- Closes the back of the box that covers a motor, its plugs and a circuit board on a robot's wrist. It comes off for service.
- The box's rear face is 126 mm wide and 122 mm high. Seen through the box from its front, both right-hand corners are rounded to 9 mm. Measure from the lower left corner in that view.
- The opening runs from 3 to 120 mm across and from 8 to 119 mm up.
- M3 threads at (37, 6), (119, 6), (7, 115) and (119, 115), each in a round boss 12 mm across that ends level with the rim, also where it stands in the opening.
- The plugs end 4 mm inside the rim.
- The motor runs on 200 V, and the box is earthed.
- The box stands on a plate that runs on behind it, under the first 24 mm of the lid's lower edge from the left.
- Load: only a hand leaning on it, 50 N.
- Cleanroom: wiped often, no sharp edges, nothing that flakes. 40 a year.

A flat sheet is enough, because the box already gives the room that the plugs need. Except at its lower edge, the outline follows the box's rear face, so no ledge collects dust or catches a wiping cloth.

I choose 2 mm aluminium 5052-H32. Under 50 N in the middle it bends in by about 0.15 mm, far from the plugs 4 mm behind it. It weighs about 80 g, which helps at the end of an arm.

Laser cutting gives the outline and the four 3.4 mm holes in one go, with no tool to pay for. The piece is small and stiff enough to be tumbled, which takes off the sharp laser edge before it is painted. The holes keep at least 3.2 mm of metal to the edge.

The lower edge is cut 0.5 mm higher than the box's, because without a gap its paint would scrape off on the plate under the box. The lid can drop by 0.2 mm in its holes, and the paint on lid and plate takes about 0.16 mm, so about 0.14 mm stays free. A cloth doesn't reach into this slit, which is 2 mm deep, so it is wiped out when the lid is off.

Paint all over would part the lid from the box's earth. On the outside, a patch 7 mm across is masked and stays bare round each hole, so that the screw heads make contact. An M3 button head is 5.7 mm across and can sit 0.2 mm off centre, so it needs 6.1 mm. The screws go in dry, and I ask the box's designer to keep its four threads free of paint, because the earth passes through them.

CAD program (FreeCAD, mm):

```python
"""Drive box lid. Its lower left corner is at x = 45, z = 83.5; it lies on the box's rim at y = 0, with its outside toward +y."""

import math

import FreeCAD as App
import Part
from FreeCAD import Vector

CLEAR = {2: 2.4, 3: 3.4, 4: 4.5, 5: 5.5, 6: 6.6, 8: 9}  # ISO 273, medium
WRIST_TOP = 75
SADDLE_T = 8
SADDLE_TOP = WRIST_TOP + SADDLE_T
BOX_X = (45, 171)
BOX_TOP = 205
BOX_LID_T = 2
BOX_LID_GAP = 0.5  # over the plate under the box, so that the paint doesn't scrape
BOX_LID_SCREWS = [(BOX_X[0] + 37, SADDLE_TOP + 6), (BOX_X[0] + 7, BOX_TOP - 7), (BOX_X[1] - 7, SADDLE_TOP + 6), (BOX_X[1] - 7, BOX_TOP - 7)]


def lid_outline():
    """The box's rear face, less the gap at the bottom."""
    x0, x1 = BOX_X
    z0, z1 = SADDLE_TOP + BOX_LID_GAP, BOX_TOP
    r = 9
    m = r * (1 - math.sqrt(0.5))
    return Part.Face(Part.Wire([
        Part.LineSegment(Vector(x0, 0, z0), Vector(x1 - r, 0, z0)).toShape(),
        Part.Arc(Vector(x1 - r, 0, z0), Vector(x1 - m, 0, z0 + m), Vector(x1, 0, z0 + r)).toShape(),
        Part.LineSegment(Vector(x1, 0, z0 + r), Vector(x1, 0, z1 - r)).toShape(),
        Part.Arc(Vector(x1, 0, z1 - r), Vector(x1 - m, 0, z1 - m), Vector(x1 - r, 0, z1)).toShape(),
        Part.LineSegment(Vector(x1 - r, 0, z1), Vector(x0, 0, z1)).toShape(),
        Part.LineSegment(Vector(x0, 0, z1), Vector(x0, 0, z0)).toShape(),
    ]))


lid = lid_outline().extrude(Vector(0, BOX_LID_T, 0))
for x, z in BOX_LID_SCREWS:
    lid = lid.cut(Part.makeCylinder(CLEAR[3] / 2, BOX_LID_T, Vector(x, 0, z), Vector(0, 1, 0)))  # round each, a patch 7 across on the outside is masked from the paint

result = lid
Part.show(result)
```
